On the shaft of a barrel cam, something must fill the space between the cam and one of the shaft's taper roller bearings, so that a lock nut can clamp the whole row.

- Datum: the cam's end face. The bearing's inner ring starts 44 mm from it; that ring's face runs from 25 to 37 mm in diameter.
- The cam has a 30 mm bore with a 0.5 mm chamfer and an 8 mm keyway.
- The shaft is 25.02 mm across here; its 30 mm part ends 1 mm inside the cam.
- The cam pushes with up to 6,200 N along the shaft, besides the nut's clamping force.
- It runs in gear oil at 45 rpm.
- The bearing must sit square to the shaft. 400 a year.

This is a plain sleeve, turned from C45 bar and parted off. Its ends are then ground parallel, because they decide how square the bearing sits.

The length is the full 44 mm. Since the shaft's 30 mm part stops inside the cam, the sleeve clamps the cam and can't bottom on the shaft. The bore is 25.1 mm, which slides over the 25.02 mm shaft.

The outside is 34 mm, inside the bearing ring's 37 mm face. At the cam it has to reach past a bore that opens to 31 mm with its chamfer. Between there and the sleeve's own 0.3 mm chamfer about 110 mm² bear, less than anywhere else in the sleeve: 6,200/110 = 56 MPa, with room left for the nut's clamping.

The model, in CadQuery:

```python
"""Spacer."""

import cadquery as cq

SLIP = 0.1
CAM_L = 80
TAPER = (25, 47, 15)
BEARING_X = 84
SHAFT_D = 35

bore = TAPER[0] + SLIP
outside = SHAFT_D - 1
width = BEARING_X - CAM_L / 2
edge = 0.3

result = (
    cq.Workplane("XY")
    .circle(outside / 2)
    .circle(bore / 2)
    .extrude(width)
    .faces("|Z")
    .edges()
    .chamfer(edge)
)
```
